In a pressure cooker's lid, a sliding cam plate moves two arms. This pin sits in an arm and follows the plate's slot. Two per cooker: 200,000 a year.

Heights above the lid:
- 0 to 1.2 mm: a fixed guide sheet with a 7.3 mm wide slot along the arm's travel;
- 1.2 to 3.2 mm: the arm, with a 5.0 mm hole;
- 3.3 to 4.8 mm: the cam plate, with a 5.3 mm slot at 34° to its motion;
- 5.3 mm: ribs of the housing.

The pin must guide the arm in the lower slot as well. If one jaw jams while the user pulls with 40 N, about 300 N along the plate lands on one pin, or 530 N square to the slot. It runs in grease, in steam.

One piece does both jobs: a 7 mm head runs in the guide sheet's slot with 0.15 mm each side, and the shank runs in the cam slot. The head is 1 mm thick and stays 0.2 mm off the lid.

A headed shape in this quantity is cold headed, in one blow, from 304. The 2 mm of shank inside the arm is knurled and pressed in, with the head as its stop, so nothing protrudes that would foul the plate. The shank is headed at 4.95 mm across, and rolling the knurl raises those 2 mm to 5.06 mm. The 1.8 mm above the arm stays at 4.95 mm, because it must pass the arm's 5.0 mm hole ahead of the knurl. At 5.06 mm it would stretch the hole and leave the knurl little to grip.

The shank ends at 5.0 mm: through the whole plate, and 0.3 mm short of the ribs. At 4.95 mm across it has about 0.35 mm of play in its slot. The jam load gives 530 / 19.2 = 28 MPa of shear, which plain 304 bears easily.

The model, in CadQuery:

```python
"""Follower pin. Knurled where it is pressed into the arm; its head runs in the guide sheet's slot."""

import cadquery as cq

CAGE_T = 1.2
ARM_T = 2
HOLD_Z = 5.3
PIN_D = 5
RUN_D = 4.95  # passes the arm's hole ahead of the knurl
PIN_HEAD = 7

result = (
    cq.Workplane("XY", origin=(0, 0, 0.2))
    .circle(PIN_HEAD / 2)
    .extrude(CAGE_T - 0.2)
    .faces(">Z")
    .workplane()
    .circle(PIN_D / 2 + 0.03)  # over the knurl
    .extrude(ARM_T)
    .faces(">Z")
    .workplane()
    .circle(RUN_D / 2)
    .extrude(HOLD_Z - 0.3 - CAGE_T - ARM_T)
)
```
